The cover closes a signal tower's wiring housing and carries the lowest light. Heights count from the light's joint plane.

Below: a 64.4 mm housing bore with a ledge at -6 mm, sealed by a 60 × 2 O-ring. Bosses for 2.9 mm screws stand on a 48 mm circle at 25, 115, 205 and 295°, with tops at -14 mm (-9 mm at 115°). Two 1.6 mm contact tabs rise to 8.3 mm, in line at 0 and 180°, 7 to 25 mm from the axis; springs press on one face of each, the anticlockwise one seen from above. Behind the other face, below the cover, stands a terminal block, 11 to 23 mm along the tab's line and out to 14.3 mm from it. A cable of up to 10 mm comes up the middle. Wiring is done with the cover on.

Above: a collar turns 30° clockwise to lock. It has a 64.4 mm mouth, four ledges 2.5 mm high with 16.8 mm gaps (one 19.8 mm, which goes on at 0°), tracks above them to 5.1 mm and 67.5 mm diameter, and a 63.4 mm bore for a 58 × 2.5 O-ring at 8.8 mm. Its spring fingers reach 27.7 mm radius and lock at 9 and 189°; those of a cap, which fits the same joint, lock at 45 and 225°.

Tipping moment 20 N·m; IP66; 20,000 a year.

Four lugs, 2.5 mm high, reach to 33.6 mm radius and run in the 2.6 mm tracks with 0.1 mm of lift. Shared by opposite lugs, 20 N·m puts about 300 N on one. One lug is longer, so the collar enters one way only.

Black PC is moulded with slides for the lugs. The upper seal land, 59.4 mm across, comes from one undivided ring, so no parting line crosses it. It leaves a 2.0 mm gap for the 2.5 mm cord. A 0.25 mm bead keeps the O-ring on and strips from the mould at 0.8% strain.

The skirt's 61.4 mm land squeezes the lower ring by about a quarter. Screw wells reach down to the bosses, and the odd height lets the cover on one way only.

A wall behind each tab takes the springs' push. The window is 11 mm wide over the cable, with a wing over each terminal block. Small ribs inside the rim make the fingers click.

The part in FreeCAD (millimetres):

```python
"""Terminal cover."""

from math import atan2, cos, degrees, radians, sin, tan
import FreeCAD as App
import Part
from FreeCAD import Vector

COLLAR_R = 36
TWIST = 30  # degrees to lock
LUG_FRONT, LUG_BACKS = 8, (11, 8, 8, 8)  # each lug's reach from its middle; the long one lets a collar on one way only
LUG_R, LUG_H, PLAY = 33.6, 2.5, 0.2
RAMP_L, RAMP_H = 2.5, 0.5  # leads a lug onto its ledge
TRACK_R = LUG_R + 0.15
TRACK_H = 2.6
LEDGE_H = 2.5
TRACK_TOP = LEDGE_H + TRACK_H
LUG_Z = TRACK_TOP - LUG_H  # a collar rests on the tops of the lugs
CUTTER_D, TRACK_END = 8, 8.2  # with no lifters in the moulds, the tracks are milled and end round, at this angle past a lug's middle
SPIGOT_R, SPIGOT_H, NOSE_R, NOSE_Z, RIM_R = 32, 11.5, 31.5, 6, 28.2
SEAL_CORD, SEAL_Z = 2.5, 8.8  # standard O-ring 58 x 2.5, 50 Shore A, in silicone grease, midway between its land and the collar's bore
SEAL_R = 29.7
LAND_HALF, LAND_DRAFT = 0.6 * SEAL_CORD, 0.03  # from an O-ring's middle to each end of its land, which has no parting line
BEAD = 0.25  # keeps the O-ring on its land when a collar is pulled off, and is low enough to strip from the mould
DECK_Z, DECK_TOP = -1, 1
DETENT_R, DETENT_TOP, DETENT_LAG = 27, 3, 3.6  # ribs in the rim stand so many degrees behind the locked fingers
CAP_FINGER_ANGLE = 45
BOARD_T = 1.6
BOARD_HALF = 25
FIT = 0.15
FUNNEL = 0.7
TAB_X, TAB_TOP = 7, 8.3  # the light's springs pass over the tabs while a collar stands on the lugs
LINES_X = (-22, -16, -10, 10, 16, 22)  # the common, then lines 1 to 5
COMB_T, COMB_L, COMB_OFF = 1.4, 2.5, 3.3  # ribs beside the pads keep a fingertip off them
SHELL_Y = 4.5
CARRIER_FINGER = ((25.2, 27.4), (25.7, 27.35))
FINGER_ANGLE = degrees(atan2(SHELL_Y, CARRIER_FINGER[1][1]))
COVER_H = 8
COVER_SEAL_Z = -4.5
SKIRT_R = 30.7
SCREW_R, SCREW_ANGLE, BOSS_TOPS, WELL_FLOOR = 24, 25, (-14, -9, -14, -14), 2  # the tall boss lets the cover on one way only
SCREW_D = 2.9
WELL_D = 6.6
SCREW_PLACES = [(SCREW_ANGLE + 90 * k, top) for k, top in enumerate(BOSS_TOPS)]
WINDOW_W, WINDOW_X, WINDOW_Y = 11, 23, 14.5  # the cable and both blocks are reached with the cover on
RIB_T = 1.6


def about_z(body, angle):
    """The body turned about the Z axis."""
    return body.rotated(Vector(0, 0, 0), Vector(0, 0, 1), angle)


def prism(points, along):
    """The polygon through the points, extruded."""
    return Part.Face(Part.makePolygon(points + points[:1])).extrude(along)


def frustum(length, width, height, inset):
    """A block centred on the XY plane, its top smaller by the inset on every side."""
    x, y = length / 2, width / 2
    wedge = Part.makeWedge(-x, 0, -y, inset - y, inset - x, x, height, y, y - inset, x - inset)
    return wedge.rotated(Vector(0, 0, 0), Vector(1, 0, 0), 90)


def turned(*corners):
    """A body of revolution from its corners: (r, z), or (r, z, fillet radius); the last one is sharp."""
    points = [Vector(c[0], 0, c[1]) for c in corners]
    edges, last = [], points[-1]
    for i, (corner, point) in enumerate(zip(corners, points)):
        if len(corner) == 2:
            edges.append(Part.LineSegment(last, point).toShape())
            last = point
            continue
        radius = corner[2]
        back = (points[i - 1] - point).normalize()
        ahead = (points[i + 1] - point).normalize()
        half = back.getAngle(ahead) / 2
        start = point + back * (radius / tan(half))
        end = point + ahead * (radius / tan(half))
        middle = point + (back + ahead).normalize() * (radius / sin(half) - radius)
        edges.append(Part.LineSegment(last, start).toShape())
        edges.append(Part.Arc(start, middle, end).toShape())
        last = end
    return Part.Face(Part.Wire(edges)).revolve(Vector(0, 0, 0), Vector(0, 0, 1), 360)


def track():
    """The room over the ledge at +x, from a lug's entry to its end stop."""
    half = CUTTER_D / 2
    inner, middle = TRACK_R - CUTTER_D, TRACK_R - half

    def at(r, angle, ahead=0):
        a = radians(angle)
        return Vector(r * cos(a) - ahead * sin(a), r * sin(a) + ahead * cos(a), LEDGE_H)

    mid_angle = (TRACK_END - TWIST) / 2
    arcs = [
        Part.Arc(at(TRACK_R, -TWIST), at(TRACK_R, mid_angle), at(TRACK_R, TRACK_END)),
        Part.Arc(at(TRACK_R, TRACK_END), at(middle, TRACK_END, half), at(inner, TRACK_END)),
        Part.Arc(at(inner, TRACK_END), at(inner, mid_angle), at(inner, -TWIST)),
        Part.Arc(at(inner, -TWIST), at(middle, -TWIST, -half), at(TRACK_R, -TWIST)),
    ]
    return Part.Face(Part.Wire([arc.toShape() for arc in arcs])).extrude(Vector(0, 0, TRACK_H))


def lug(back):
    """The lug at +x: its front is round to meet the track's end, ramped underneath and eased on top."""
    top, ramp = TRACK_TOP, LUG_FRONT - RAMP_L
    ring = turned((SEAL_R, LUG_Z), (LUG_R, LUG_Z, 0.3), (LUG_R, top), (SEAL_R, top))
    side = [(-back, LUG_Z), (ramp, LUG_Z), (LUG_FRONT, LUG_Z + RAMP_H), (LUG_FRONT, top - PLAY), (ramp, top), (-back, top)]
    body = prism([Vector(0, y, z) for y, z in side], Vector(COLLAR_R, 0, 0))
    return body.common(track()).common(about_z(ring, 180))


def spigot(tab_x):
    """The top of the cover: lugs, deck, rim with the seal's step, land and bead, detent ribs, and a slot and shroud for each tab; the one at +x begins at tab_x."""
    step, bead, waist, slot = SEAL_Z - LAND_HALF, SEAL_Z + LAND_HALF, SEAL_R - LAND_DRAFT, BOARD_T / 2 + FIT
    top = turned((0, DECK_Z), (SPIGOT_R, DECK_Z), (SPIGOT_R, TRACK_TOP), (NOSE_R + LAND_DRAFT, NOSE_Z), (NOSE_R, step), (SEAL_R + LAND_DRAFT, step, 0.3),
                 (waist, bead), (waist + BEAD, bead + 2 * BEAD), (waist, SPIGOT_H), (RIM_R + 0.25, SPIGOT_H), (RIM_R, DECK_TOP, 0.5), (0, DECK_TOP))
    top = about_z(top, CAP_FINGER_ANGLE + DETENT_LAG)  # puts the seam inside a detent rib, so it splits no face
    for k, back in enumerate(LUG_BACKS):
        top = top.fuse(about_z(lug(back), 90 * k))

    # detent ribs for a light and for a cap: 30 degrees to lock, 45 to free
    outline = [(DETENT_R, -0.1), (DETENT_R + 1.6, -1.7), (DETENT_R + 1.6, 3), (DETENT_R, 0.2)]
    rib = prism([Vector(x, y, DECK_TOP) for x, y in outline], Vector(0, 0, DETENT_TOP - DECK_TOP))
    for angle in (FINGER_ANGLE, CAP_FINGER_ANGLE):
        for side in (0, 180):
            top = top.fuse(about_z(rib, angle + DETENT_LAG + side))

    # a wall behind each tab, and ribs before it
    height = TAB_TOP - DECK_TOP
    inset = height * tan(radians(0.6))
    wall = frustum(BOARD_HALF - TAB_X, RIB_T, height, inset)
    shroud = [wall.translated(Vector((TAB_X + BOARD_HALF) / 2, -slot - RIB_T / 2, DECK_TOP))]
    for x in LINES_X[3:]:
        comb = frustum(COMB_T, COMB_L, height, inset)
        shroud.append(comb.translated(Vector(x - COMB_OFF, slot + COMB_L / 2, DECK_TOP)))
    for body in shroud:
        top = top.fuse(body).fuse(about_z(body, 180))

    for angle, start in ((0, tab_x), (180, TAB_X)):
        length, width = BOARD_HALF - start + 2 * PLAY, 2 * slot
        middle = (start + BOARD_HALF) / 2
        opening = Part.makeBox(length, width, DECK_TOP - DECK_Z, Vector(middle - length / 2, -width / 2, DECK_Z))
        funnel = frustum(length + 2 * FUNNEL, width + 2 * FUNNEL, FUNNEL, FUNNEL).translated(Vector(middle, 0, DECK_Z))
        top = top.cut(about_z(opening, angle)).cut(about_z(funnel, angle))
    return top


behind, step = BOARD_T / 2 + FIT + RIB_T, COVER_SEAL_Z + LAND_HALF
cover = turned((RIM_R, DECK_Z), (RIM_R + 0.1, -COVER_H), (SKIRT_R - 0.3, -COVER_H), (SKIRT_R - LAND_DRAFT, 1 - COVER_H),
               (SKIRT_R + LAND_DRAFT, step, 0.3), (SPIGOT_R - LAND_DRAFT, step), (SPIGOT_R, DECK_Z))
cover = about_z(cover, SCREW_ANGLE)  # puts the seam inside a screw boss, so it splits no face
cover = cover.fuse(spigot(TAB_X))

for angle, floor in SCREW_PLACES:  # screw wells
    boss = turned((0, floor), (WELL_D / 2 + 1.5, floor, 1), (WELL_D / 2 + 1.7, DECK_Z), (0, DECK_Z))
    well = turned((0, floor), (SCREW_D / 2 + 0.15, floor), (SCREW_D / 2 + 0.15, floor + WELL_FLOOR), (WELL_D / 2, floor + WELL_FLOOR),
                  (WELL_D / 2 + 0.2, DECK_TOP), (0, DECK_TOP))
    cover = cover.fuse(about_z(boss.translated(Vector(SCREW_R, 0, 0)), angle))
    cover = cover.cut(about_z(well.translated(Vector(SCREW_R, 0, 0)), angle))

# over the cable, and behind each tab over its block
outline = [
    (-WINDOW_W / 2, -WINDOW_Y), (WINDOW_X, -WINDOW_Y), (WINDOW_X, -behind), (WINDOW_W / 2, -behind),
    (WINDOW_W / 2, WINDOW_Y), (-WINDOW_X, WINDOW_Y), (-WINDOW_X, behind), (-WINDOW_W / 2, behind),
]
window = prism([Vector(x, y, DECK_Z) for x, y in outline], Vector(0, 0, DECK_TOP - DECK_Z))
upright = [e for e in window.Edges if abs(e.Vertexes[0].Z - e.Vertexes[-1].Z) > 1]
window = window.makeFillet(1, upright)
cover = cover.cut(window)

# a flat on the long lug keeps the gate's stub off the track
flat = Part.makeBox(1, 2 * LUG_FRONT, LUG_H, Vector(LUG_R - 0.3, -LUG_FRONT, LUG_Z))
cover = cover.cut(flat)

result = cover.removeSplitter()
Part.show(result)
```
